Left half of the fuselage skin of a 50 kg unmanned aeroplane. Datum: ground under the aircraft's middle; x left, y aft, z up, mm.

- Follow the given body lines from the nose, y -1349, to the tail cone, y 700. The right half meets it at x 0.
- Rotor blades sweep in to x 189.
- Hatches: y -1168 to -412 above z 390; y 340 to 630 above z 372.
- Belly panels: y -1228 to -1044 below z 268; -264 to -122 below 187; 350 to 470 below 226; 493 to 584 below 237.
- Wing seat, from above: to x 96, y -111 to 179; connector to x 120, y 8 to 64.
- Legs 40 wide and 8 thick leave sideways at y ±300, top at z 206. Their M6 bolts, at x 24 and 62, are driven from below.
- M6 wing bolts enter sideways at y -35 and 125, z 400.
- An altimeter 18 across looks down at x 28, y -640.
- Petrol and oil may splash it.
- 24 a year.

At 24 a year a large, doubly curved skin wants a cheap mould, so I vacuum-form it in polycarbonate, with a wall of 1.9 mm. Parting the body at its centre plane lets the half draw sideways. Deck and keel slope by 0.03 at the parting, about 1.7 degrees, so they release. The edge stops 0.09 short of the plane and leaves room for glue.

A router then cuts the openings. Panel windows have corners of 10.5 radius and the hatches 30 and 12. The leg slots are 46 x 10, which leaves 3 at each end of the leg and 1 above and below. Holes of 13 for the wing bolts and 14 for the leg bolts pass an M6 head of 10. The altimeter looks through a hole of 22.

Petrol attacks polycarbonate, so both faces and every cut edge are sealed with two-part epoxy under the paint.

The part in FreeCAD (millimetres):

```python
"""Port shell."""

import math
import FreeCAD as App
import Part
from FreeCAD import Vector

SEAM = 0.09  # each moulded half stops this short of its parting plane
TRIM_R = 10.5  # corners that the trimming cutter leaves
PORT = Vector(1, 0, 0)
UP = Vector(0, 0, 1)


def evenly(first, last, count):
    return [first + (last - first) * k / (count - 1) for k in range(count)]


def block(xs, ys, zs):
    """A box between limits."""
    return Part.makeBox(xs[1] - xs[0], ys[1] - ys[0], zs[1] - zs[0], Vector(xs[0], ys[0], zs[0]))


def rounded(solid, along, r):
    """A solid with its straight edges in one direction rounded."""
    edges = [e for e in solid.Edges if abs(e.tangentAt(e.FirstParameter).dot(along)) > 0.99]
    return solid.makeFillet(r, edges)


def wider(limits, by):
    return limits[0] - by, limits[1] + by


def smooth(points):
    """A spline whose points are evenly spaced in its parameter, so that lofts match point for point."""
    curve = Part.BSplineCurve()
    curve.interpolate(Points=points, Parameters=[float(k) for k in range(len(points))])
    return curve.toShape()


def through(rows, keys, key):
    """The row at key, on curves that pass through the given rows and never overshoot them."""
    k = min(max(sum(other <= key for other in keys) - 1, 0), len(keys) - 2)

    def rate(j):
        return [(b - a) / (keys[j + 1] - keys[j]) for a, b in zip(rows[j], rows[j + 1])]

    def slope(j):
        return [2 * p * q / (p + q) if p * q > 0 else 0 for p, q in zip(rate(max(j - 1, 0)), rate(min(j, len(keys) - 2)))]

    h = keys[k + 1] - keys[k]
    t = (key - keys[k]) / h
    return [(1 + 2 * t) * (1 - t) ** 2 * a + t * (1 - t) ** 2 * h * p + t * t * (3 - 2 * t) * b + t * t * (t - 1) * h * q
            for a, b, p, q in zip(rows[k], rows[k + 1], slope(k), slope(k + 1))]


HULL = [
    (-1349, 313, 0, 0, 313, 0, 313, 0, 313, 0, 313),
    (-1332, 335, 9, 18, 330, 25, 320, 32, 303, 17, 287),
    (-1280, 376, 15, 32, 363, 48, 335, 60, 293, 38, 248),
    (-1170, 459, 22, 49, 431, 76, 368, 96, 287, 66, 231),
    (-1060, 507, 30, 66, 473, 96, 388, 114, 286, 77, 233),
    (-950, 519, 32, 70, 484, 102, 393, 120, 288, 81, 233),
    (-700, 492, 33, 72, 464, 103, 388, 121, 291, 83, 231),
    (-450, 458, 38, 76, 443, 104, 379, 121, 293, 85, 207),
    (-370, 452, 56, 90, 438, 106, 378, 121, 292, 91, 195),
    (-300, 452, 88, 112, 436, 106, 380, 121, 292, 104, 174),
    (-230, 451, 124, 138, 431, 104, 384, 120, 292, 96, 172),
    (-160, 446, 150, 160, 422, 102, 388, 120, 292, 92, 171),
    (-70, 431, 150, 160, 406, 102, 376, 120, 292, 92, 168),
    (60, 431, 150, 160, 406, 102, 376, 118, 292, 92, 166),
    (200, 433, 138, 150, 409, 100, 376, 116, 292, 92, 171),
    (300, 423, 90, 106, 408, 103, 368, 114, 294, 101, 174),
    (400, 415, 56, 85, 403, 101, 362, 108, 298, 80, 197),
    (550, 405, 46, 81, 394, 95, 358, 100, 304, 70, 221),
    (700, 403, 44, 76, 394, 88, 362, 91, 312, 62, 242),
    (780, 404, 38, 75, 411, 87, 372, 86, 320, 61, 249),
    (850, 410, 27, 83, 471, 75, 387, 82, 326, 60, 258),
    (890, 414, 24, 92, 493, 79, 403, 80, 330, 60, 264),
    (950, 416, 22, 92, 496, 82, 406, 78, 334, 62, 272),
    (1000, 414, 22, 89, 491, 81, 403, 76, 338, 62, 285),
    (1060, 410, 22, 81, 460, 69, 396, 72, 342, 61, 306),
]
NOSE_Y = HULL[0][0]
CONE_Y = 700
HULL_KEYS = [math.sqrt(row[0] - NOSE_Y) for row in HULL]
HULL_WALL = 1.9
DRAFT = 0.03  # slope of deck and keel at the parting


def hull_polygon(y):
    """The polygon that guides the half section at y, from deck to keel."""
    _, deck, crown, sx, sz, wx, wz, cx, cz, bilge, keel = through(HULL, HULL_KEYS, math.sqrt(max(y - NOSE_Y, 0)))
    return [(0, deck), (crown, deck - DRAFT * crown), (sx, sz), (wx, wz), (cx + (wx - cx) * 0.1, cz + (wz - cz) * 0.2), (cx, cz),
            (cx + (bilge - cx) * 0.15, cz + (keel - cz) * 0.25), (bilge, keel + DRAFT * bilge), (0, keel)]


def hull_skin(y, u):
    """x and z of the outer skin; u runs from 0 on the deck over 4 at the chine to 6 at the keel."""
    knots, k = [0, 0, 0, 0, 1, 2, 3, 4, 5, 6, 6, 6, 6], min(max(int(u), 0), 5)
    d = hull_polygon(y)[k:k + 4]
    for r in (1, 2, 3):
        for j in range(3, r - 1, -1):
            t = (u - knots[j + k]) / (knots[j + k + 4 - r] - knots[j + k])
            d[j] = (d[j - 1][0] + (d[j][0] - d[j - 1][0]) * t, d[j - 1][1] + (d[j][1] - d[j - 1][1]) * t)
    return d[3]


def hull_point(y, u, depth=0.0):
    """x and z at station y of the surface that lies depth under the skin."""
    def sunk(at):
        (x, z), (xu, zu), (xy, zy) = hull_skin(at, u), hull_skin(at, u + 1e-4), hull_skin(at + 1e-3, u)
        normal = (zu - z, ((xu - x) * (zy - z) - (zu - z) * (xy - x)) / 1e-3, x - xu)
        return [p + depth * n / math.hypot(*normal) for p, n in zip((x, at, z), normal)]

    if not depth:
        return hull_skin(y, u)
    at = y
    for _ in range(4):
        at = max(at + y - sunk(at)[1], NOSE_Y + 0.01)
    x, _, z = sunk(at)
    return (x if 0 < u < 6 else 0), z


def hull_curve(y, depth=0.0):
    return [hull_point(y, u, depth) for u in evenly(0, 6, 31)]


def hull_where(y, x):
    """The point of the belly at half-width x."""
    low, high = 4, 6
    for _ in range(18):
        u = (low + high) / 2
        point = hull_point(y, u)
        low, high = (u, high) if point[0] > x else (low, u)
    return point


def shell_stations(depth):
    stations = [NOSE_Y + depth + (0.6 * k) ** 2 for k in range(1, 25)]
    while stations[-1] < CONE_Y + 15:
        stations.append(stations[-1] + 24)
    return stations


def half_hull(depth, past):
    """The port half of the hull from nose to tail cone, depth under the skin, carried past the parting plane."""
    sections = []
    for y in shell_stations(depth):
        curve = [Vector(x, y, z) for x, z in hull_curve(y, depth)]
        closing = Part.makePolygon([
            curve[-1],
            Vector(-past, y, curve[-1].z - DRAFT * past),
            Vector(-past, y, curve[0].z + DRAFT * past),
            curve[0],
        ])
        sections.append(Part.Wire([smooth(curve)] + closing.Edges))
    return Part.makeLoft(sections, True, False, False, 8)


LEG_YS = (-300, 300)
LEG_T = 8
LEG_ROOT_W = 40
LEG_TOP = 206
LEG_BOLTS = (24, 62)
NOSE_HATCH = ((-1168, -412), 390, 30)  # y limits, sill, corner radius
REAR_HATCH = ((340, 630), 372, 12)
CHIN_WINDOW = ((-1228, -1044), (180, 268))  # y and z limits
INLET_WINDOW, OUTLET_WINDOW = ((350, 470), (140, 226)), ((493, 584), (190, 237))  # the engine's cooling air
POWER_WINDOW = ((-264, -122), (150, 187))  # belly, to the fuses, contactor and bus bars
WING_LUG_YS = (-35, 125)
WING_BOLT_Z = 400
SEAT_HALF, SEAT_YS = 96, (-111, 179)  # under the wing: the tank lifts out here, and its bay is aired and drained
ROOT_PLUG_XS = (95, 120)
ROOT_PLUG_Y = 36
ROOT_PLUG_W = 56
ALTIMETER_AT = (28, -640)


def shell_windows():
    """What the router takes out of a shell, seen from the side: y limits, z limits, corner radius."""
    found = [(ys, (sill, sill + rise), corner) for (ys, sill, corner), rise in ((NOSE_HATCH, 170), (REAR_HATCH, 80))]
    found += [(*limits, TRIM_R) for limits in (CHIN_WINDOW, POWER_WINDOW, INLET_WINDOW, OUTLET_WINDOW)]
    return found + [(wider((y, y), LEG_ROOT_W / 2 + 3), wider((LEG_TOP - LEG_T, LEG_TOP), 1), 3.5) for y in LEG_YS]


def seat_opening():
    """What the router takes out of both shells under the wing."""
    zs = (WING_BOLT_Z + 15, WING_BOLT_Z + 55)
    seat = block((-SEAT_HALF, SEAT_HALF), SEAT_YS, zs)
    plugs = block(wider((0, 0), ROOT_PLUG_XS[1] + 3), wider((ROOT_PLUG_Y,) * 2, ROOT_PLUG_W / 2 + 3), zs)
    return rounded(seat.fuse(plugs).removeSplitter(), UP, 6)


def shell_holes():
    """Jig-drilled holes: wing bolts, leg bolts and altimeter."""
    belly = [((x, y), 14) for x in LEG_BOLTS for y in LEG_YS] + [(ALTIMETER_AT, 22)]
    holes = [Part.makeCylinder(13 / 2, 32, Vector(150, y, WING_BOLT_Z), -PORT) for y in WING_LUG_YS]
    holes += [Part.makeCylinder(d / 2, 18, Vector(x, y, hull_where(y, x)[1] - 8), UP) for (x, y), d in belly]
    return holes


def bare_shell():
    shell = half_hull(0, 3).cut(half_hull(HULL_WALL, 8))
    return shell.common(block((SEAM, 300), (NOSE_Y - 10, CONE_Y), (0, 700)))


part = bare_shell()
part = part.cut([rounded(block((-200, 200), ys, zs), PORT, r) for ys, zs, r in shell_windows()])
part = part.cut(seat_opening())
part = part.cut(shell_holes())

result = part
Part.show(result)
```
